- A three-wheeled forklift can lean over a rear corner. This piece meets the ground first and stops it; there is one on each side.
- It hangs under a floor plate 25 thick, whose underside is 100 mm above the ground. The plate has an M16 thread right through, 470 from the vehicle's middle and 165 from the tail.
- In normal driving it must clear the ground by at least 20 mm.
- It must touch before the side skirt does, whose edge is 45 up and 550 from the middle.
- At worst it carries the whole weight on the tail, 24 kN, on concrete, and may scrape along.
- Users replace it with ordinary tools. 120 are needed a year.

This is a block to stand on and wear away, so I turn it from S235 bar: 70 in diameter and 75 high. It ends 25 above the ground, more than the 20 asked for and well below the skirt's 45.

One M16 screw holds it from below. The head bears on a seat 50 from the floor plate, so a screw 70 long has 20 of thread in the plate. The counterbore is 26 wide and 25 deep, and the head is 16 high. So 9 mm can be scraped off the pad before the head touches the ground.

The lower rim has a chamfer of 6, which lets the pad slide over joints in the floor instead of catching. That leaves a ring from 26 to 58 in diameter, 2,110 mm², and 24 kN press on the concrete with 11 MPa once the pad bears on all of it. A new pad doesn't: the truck leans by about 3° before it lands, 25 in some 480. So it meets the floor on its outer edge, presses far harder there and can mark the concrete until it has worn to that slope.

The part in build123d (millimetres):

```python
"""Tip pad, drawn upside down: z = 0 is the face against the floor plate, and +z points to the ground."""

from build123d import *

pad_d = 70
pad_h = 75
pad_seat = 50
CLEAR = {3: 3.4, 4: 4.5, 5: 5.5, 6: 6.6, 8: 9, 10: 11, 12: 13.5, 16: 17.5, 20: 22}


def outline(*corners):
    """A closed outline through corners (x, y) or (x, y, radius)."""
    with BuildSketch(mode=Mode.PRIVATE) as sketch:
        Polygon(*[corner[:2] for corner in corners], align=None)
        for x, y, *radius in corners:
            if radius:
                fillet(sketch.vertices().sort_by_distance((x, y, 0))[0], radius[0])
    return sketch.sketch


def turned(*corners, mode=Mode.ADD, at=Location()):
    """A section (radius, z) revolved about z."""
    revolve(at * (Plane.XZ * outline(*corners).face()), Axis.Z.located(at), mode=mode)


r, bore = pad_d / 2, CLEAR[16] / 2
with BuildPart() as part:
    turned((bore, 0), (r - 1, 0), (r, 1), (r, pad_h - 6), (r - 6, pad_h), (13, pad_h), (13, pad_seat), (bore, pad_seat))

result = part.part
```
